Inside each joint pulley, two ball bearings sit back to back with a gap between them. I need the ring that keeps their inner rings apart, so that a sideways push on one does not go through its balls. Four a year.

From the pulley's middle plane, the bearings' faces lie 1 mm to each side. The pulley's bore between them is 16.5 mm. The pin is 10 mm, with 0.02 mm of play. Near each end it has a square-edged groove for a set screw, 3.15 mm wide and 9.4 mm across, which also passes through the ring. Two kinds of bearing are used: the smaller has an inner ring 12.9 mm across and an outer ring that starts at 13.4 mm; the larger has 13.8 and 14.4 mm.

The pulley turns and the ring stands still with the pin. Once both bearings are pressed in, nobody can reach the ring, yet the pin must slide through all three without hunting for the hole.

A plain ring would drop to the bottom of the pulley's bore as soon as the second bearing closed it in, and the pin would strike its edge. So this one has a collar of 16 mm, which the 16.5 mm bore holds to within 0.25 mm of centre. The chamfered end of the pin can then find the 10.1 mm hole.

The pin's groove could still stop it. The groove is wider than the ring is long, so on a level pin the ring can drop 0.25 mm off centre there. With chamfers of 0.1 mm, like those on the ring's other edges, its face would catch the groove's far edge by 0.09 mm. So the hole's chamfers are 0.3 mm at both ends: they clear that edge by 0.11 mm, and the pin lifts the ring as it slides on.

The collar must not rub on the outer rings, which turn. It is only 1.2 mm wide, and the end faces stand 0.4 mm proud of it on each side. Those faces are 12.8 mm across, so they touch only the inner rings of either bearing. The total length is 2 mm, the width of the gap.

It is turned from 6061 bar and parted off.

The part in CadQuery (millimetres):

```python
"""Pulley spacer. z = 0 is one side of its collar; the pulley's middle plane lies at z = 0.6."""

import cadquery as cq

JOINT_BEARING = (10, 19, 5, 12.9, 13.4)  # 6800, static rating 0.84 kN
RING_FACE_D = 12.8  # what bears on a joint bearing's inner ring
PIN_D = 10
SPACER_COLLAR = (16, 0.4)  # diameter, and how far the faces stand proud; it centres a spacer in its wheel
SPACER_BORE = PIN_D + 0.1
FINE_EDGE = 0.1
LEAD_IN = 0.3  # at both ends of the hole; it lifts the ring out of the pin's groove
PULLEY_W = 12


def stepped_profile(bore, end_d, end_l, d, length, edge, lead):
    """A ring that is thinner at both ends; its body lies between z = 0 and length. lead: the chamfer of its bore."""
    a, b, c = bore / 2, end_d / 2, d / 2
    low = [(a, lead - end_l), (a + lead, -end_l), (b - edge, -end_l), (b, edge - end_l), (b, 0), (c - edge, 0), (c, edge)]
    return [*low, *((r, length - z) for r, z in reversed(low))]


PULLEY_SHOULDER = PULLEY_W - 2 * JOINT_BEARING[2]  # the knee pulley's wider bearings stand proud of its faces


def wheel_spacer_profile(shoulder):
    """It lies between the inner rings of a wheel's bearings."""
    d, proud = SPACER_COLLAR
    return stepped_profile(SPACER_BORE, RING_FACE_D, proud, d, shoulder - 2 * proud, FINE_EDGE, LEAD_IN)


result = (
    cq.Workplane("XZ")
    .polyline(wheel_spacer_profile(PULLEY_SHOULDER))
    .close()
    .revolve(360, (0, 0), (0, 1))
)
```
